A plastic busbar base hangs on a 35 mm rail with fixed lips. To free it, a hand presses the base down 1.4 and swings it out. A spring between the rail's upper edge and the base must resist that push.

Heights are from the base's lower rail stop:
- The rail's upper edge is at 35 and rises to 36.4 on release; a hard stop follows at 36.8.
- The base's ceiling is at 39.8.
- Two shelves, 15 either side of the middle, can carry the spring from below at about 34.7, under its front part only.
- Front to back the slot is 2.2. In front of it, beyond 31 from the middle, the base is hollow.
- Width between the outer lips: 80.
- Release must take more than 75 N, so that a 3 g jolt with two starters fitted can't free the base, and less than 120 N.

The slot is 2.2 and the room is wide but low, which suits a bow of 2 mm wire. It is bent from stainless 301, with no tooling beyond the bender's.

The middle is flat and presses on the rail about 19 either side of centre. The arms rise at 9.4° to the ceiling, 38.8 out. There the ends turn forward for 10 into the hollow, which stops the bow from rolling over.

As a beam on its two ends it has a rate of about 32 N/mm. From the seated shape shown here, 0.4 of fit and 1.4 of release would give only 58 N. The wire therefore needs a preset, about 1.1 more bow than its seat allows, which the shelves hold back. That brings it to about 48 N at rest and 93 N at release, to be tested. The wire then sees 46.5 × 19 / 0.785 = 1,125 MPa, which calls for hard-drawn spring wire.

CAD program (build123d, mm):

```python
"""Rail spring, drawn as it sits on the shelves. A wire bow that presses on the rail with both ends of its flat: with 1.1 of preset, which is not drawn, about 48 N, and 93 N to free the lower lips.

The origin is the wire's centre in the middle of the bow, 35.6 above the lower rail stop. z points up and -y forward.
"""

from math import cos, radians, tan
from build123d import *

WIRE = 2
BOW_HALF = 38.8
BOW_FLAT = 20
BOW_LEG = 10
BOW_CORNER = 4
BOW_R = 12
BOW_ANGLE = 9.4

x, rise = BOW_HALF - BOW_CORNER * cos(radians(BOW_ANGLE)), tan(radians(BOW_ANGLE))
with BuildPart() as p:
    with BuildLine() as line:
        a = FilletPolyline((0, 0, 0), (BOW_FLAT, 0, 0), (x, 0, (x - BOW_FLAT) * rise), radius=BOW_R)
        b = TangentArc(a @ 1, a @ 1 + (a % 1 - Vector(0, 1, 0)) * BOW_CORNER, tangent=a % 1)
        Line(b @ 1, b @ 1 - Vector(0, BOW_LEG - BOW_CORNER, 0))
    with BuildSketch(Plane.YZ):
        Circle(WIRE / 2)
    sweep(path=line.wire())
    mirror(about=Plane.YZ)

result = p.part
```
